- Job: one of four legs that hold a robot arm's mounting plate above a steel skid.
- Below: the skid's flat top, the datum. Above: the underside of a 25 mm steel plate, 275 mm higher.
- Two rails, 60 mm square, butt against two adjacent sides of the leg, directly under the plate and centred on the leg.
- The leg's axis stands 40 mm in from both edges of the plate, and nothing may stick out past them.
- Worst load, when the arm runs into a stop: 6 kN down one leg, with 1 kN sideways at its top.
- Everything is joined for good and painted. Indoor workshop.
- 120 a year.

Flat sides let the rails butt on with plain square cuts, so the leg is square tube: S235, 60 × 60 × 4 mm, sawn to 275 mm and welded. It matches the rails' width.

Stress hardly matters. 6 kN on about 855 mm² is 7 MPa. The side load, taken as on a free post, gives 1,000 × 275 / 14,500 = 19 MPa. Together that is about a tenth of the yield stress. The section gives stiffness under the arm instead: with both ends held, 1 kN moves the top by about 0.02 mm.

The 4 mm wall takes a fillet weld without burning through: all round at the foot, but only along the two outer sides at the top, where the rails cover the other two. The rails' upright walls meet the leg's rounded corners, of 8 mm radius. The gap there opens from 1 mm at the wall's inside to 8 mm at its outside. On the frame's outer sides it is filled with weld. At the leg's inner corner the two rails' edges touch and shut it off, so a fillet weld joins rail to rail there. Welding closes both ends, so a 5 mm hole at mid length lets the hot air out. It sits below the rails, clear of every weld.

CAD program (FreeCAD, mm):

```python
"""Stand leg."""

import FreeCAD as App
import Part
from FreeCAD import Vector

SKID_TOP = 130
STAND_TOP = 430
STAND_T = 25
STAND_TUBE = 60
STAND_WALL = 4
VENT_D = 5


def pad(w, h, r, length):
    box = Part.makeBox(w, h, length, Vector(-w / 2, -h / 2, 0))
    uprights = [e for e in box.Edges if abs(e.Vertexes[0].Z - e.Vertexes[1].Z) > length / 2]
    return box.makeFillet(r, uprights)


def stand_tube(length):
    tube = pad(STAND_TUBE, STAND_TUBE, 2 * STAND_WALL, length)
    tube = tube.cut(pad(STAND_TUBE - 2 * STAND_WALL, STAND_TUBE - 2 * STAND_WALL, STAND_WALL, length))
    vent = Part.makeCylinder(
        VENT_D / 2, STAND_WALL + 2, Vector(0, -STAND_TUBE / 2 - 1, length / 2), Vector(0, 1, 0)
    )
    return tube.cut(vent)  # weld vent


LEG_L = STAND_TOP - STAND_T - SKID_TOP


def make_stand_leg():
    return stand_tube(LEG_L)


result = make_stand_leg()
Part.show(result)
```
